Each leg of a walking toy rides on a crank and would flop about if nothing steadied it. This part ties the leg's upper eye to a fixed pin on the body. One design serves both sides, 200,000 a year. "Out" means from the robot's middle plane.
- Body pin: 4.0 mm, from a thrust face 15.0 mm out to its end at 20.1, closed by an 8.7 mm cap.
- Leg eye: 4.25 mm bore, 17.2 to 21.8 mm out. A cap with a 2 mm peg, 2.7 long, must hold the leg on.
- The two centres must move freely between 21.1 and 23.8 mm apart, and no further.
- The tipped head has a lug 15.4 mm out beside the leg eye. Play can press this part 1.4 mm inward against it; the lug has a 0.5 mm lead-in at 30°.
- Load: 0.7 N along its length.

One end has to turn and the other has to turn and slide, so I give it a pin for the leg and a slot for the body. It is injection moulded in ABS with both features along the draw.

The strip is 7.8 mm wide and 1.4 thick, which is plenty for 0.7 N. It lies 15.6 to 17.0 mm out, between body and leg. The slot is 6.2 mm long between centres at its mouth, but a step in the strip's own thickness stops the body pin after 2.7. A raised rim round the slot lengthens the bearing and keeps the strip from twisting.

The leg's pin is 4.0 mm across and ends 22.0 out, 0.2 beyond the eye, so the cap seats on the pin and cannot pinch the leg. A hexagonal hole in its end grips the cap's peg.

The inner edge round the pin's end is bevelled 0.9 mm deep at 30°. With the lug's 0.5 this covers the 1.4 of play, and the link rides past.

CAD program (CadQuery, mm):

```python
"""Link."""

from math import cos, radians, sin, tan
import cadquery as cq

LEAD = 0.3
DRAFT, STEEP = 0.6, 2.0  # on the pin, the slot and its rim; on the plain core beyond the cap's peg
PLAY, FLOAT = 0.25, 0.2  # round a running pin, and along it
PUSH = 0.05
PIN_D = 4.0
CASE_PIN_TIP = 20.1
RING_TOP = 15.0
LIMB_W = 7.8
LIMB_T = 1.4
EYE_D = 6.2
PIN_TIP = 22.0
LINK_Z, LINK_NEAR, LINK_L = 15.6, 21.1, 27.3  # the ends of the slot, from the link's pin
LINK_FAR = 23.8  # a step low in the slot stops the case pin here, before the lifted heel droops onto the other foot
RAMP = 30
LINK_BEVEL = 0.9
BEVEL_RUN_OUT = 20
CAP_PEG_D, CAP_PEG_L = 2.0, 2.7


def turned(*outline):
    """The solid that an outline of (radius, z) sweeps about Z."""
    return cq.Workplane("XZ").polyline(outline).close().revolve(360, (0, 0, 0), (0, 1, 0))


def pin(d, root, tip):
    """A post along Z, d across at its root, with a lead-in at its tip."""
    r = d / 2 - (tip - root) * tan(radians(DRAFT))
    return turned((0, root), (d / 2, root), (r, tip - LEAD), (r - LEAD, tip), (0, tip))


def push_bore(d, mouth, floor):
    """A hexagonal hole down Z whose flats grip a round peg d across, with a lead-in."""
    r = (d - PUSH) / 2
    return (
        cq.Workplane("XY", origin=(0, 0, mouth))
        .polygon(6, 2 * r / cos(radians(30)))
        .extrude(floor - mouth)
        .rotate((0, 0, 0), (0, 0, 1), 30)
        .union(turned((0, mouth), (r + LEAD, mouth), (r - LEAD, mouth - 2 * LEAD), (0, mouth - 2 * LEAD)))
    )


def cap_seat(mouth, floor):
    """The hole in a pin's end: it grips a cap's peg, and goes on as a plain core."""
    end = mouth - CAP_PEG_L - FLOAT
    r = CAP_PEG_D / 2 - LEAD
    core = turned((0, end), (r, end), (r - (end - floor) * tan(radians(STEEP)), floor), (0, floor))
    return push_bore(CAP_PEG_D, mouth, end).union(core)


def oblong(near, far, width, root, tip, draft=DRAFT):
    """A drafted block along Z with round ends, width across at its root."""
    return (
        cq.Workplane("XY", origin=(-(near + far) / 2, 0, root))
        .slot2D(far - near + width, width)
        .extrude(tip - root, taper=draft)
    )


def capped_pin(root):
    """A limb's pin, whose end takes a cap's peg and stops the cap short of the limb."""
    return pin(PIN_D, root, PIN_TIP).cut(cap_seat(PIN_TIP, root))


def make_link():
    """Its pin is the origin; the slot lets the leg lie flat on the ground while the body rocks."""
    top = LINK_Z + LIMB_T
    link = (
        cq.Workplane("XY", origin=(-LINK_L / 2, 0, LINK_Z))
        .slot2D(LINK_L + LIMB_W, LIMB_W)
        .extrude(LIMB_T)
        .faces(">Z")
        .edges()
        .fillet(0.3)
    )

    # The leg's play lets the pin's end in behind the head's rear lug, so it is bevelled on the inside
    r = LIMB_W / 2 + (LIMB_T - LINK_BEVEL) / tan(radians(RAMP))
    run_out = radians(BEVEL_RUN_OUT)
    apex, spread = r / sin(run_out), 2 * LINK_L * tan(run_out)
    nose = (
        cq.Workplane("XY", origin=(0, 0, top))
        .moveTo(apex - 2 * LINK_L, -spread)
        .lineTo(r * sin(run_out), -r * cos(run_out))
        .threePointArc((r, 0), (r * sin(run_out), r * cos(run_out)))
        .lineTo(apex - 2 * LINK_L, spread)
        .close()
        .extrude(-LIMB_T, taper=90 - RAMP)
    )

    return (
        link.intersect(nose)
        .union(oblong(LINK_NEAR, LINK_L, EYE_D + 0.1, LINK_Z, CASE_PIN_TIP - FLOAT))
        .union(oblong(LINK_NEAR, LINK_L, EYE_D + 0.1, LINK_Z, RING_TOP + FLOAT))
        .cut(oblong(LINK_NEAR, LINK_L, PIN_D + PLAY, CASE_PIN_TIP, top))
        .cut(oblong(LINK_NEAR, LINK_FAR, PIN_D + PLAY, CASE_PIN_TIP, RING_TOP))
        .cut(oblong(LINK_NEAR, LINK_FAR, PIN_D + PLAY + 2 * LEAD, RING_TOP + FLOAT, LINK_Z, draft=45))
        .union(capped_pin(top))
    )


result = make_link()
```
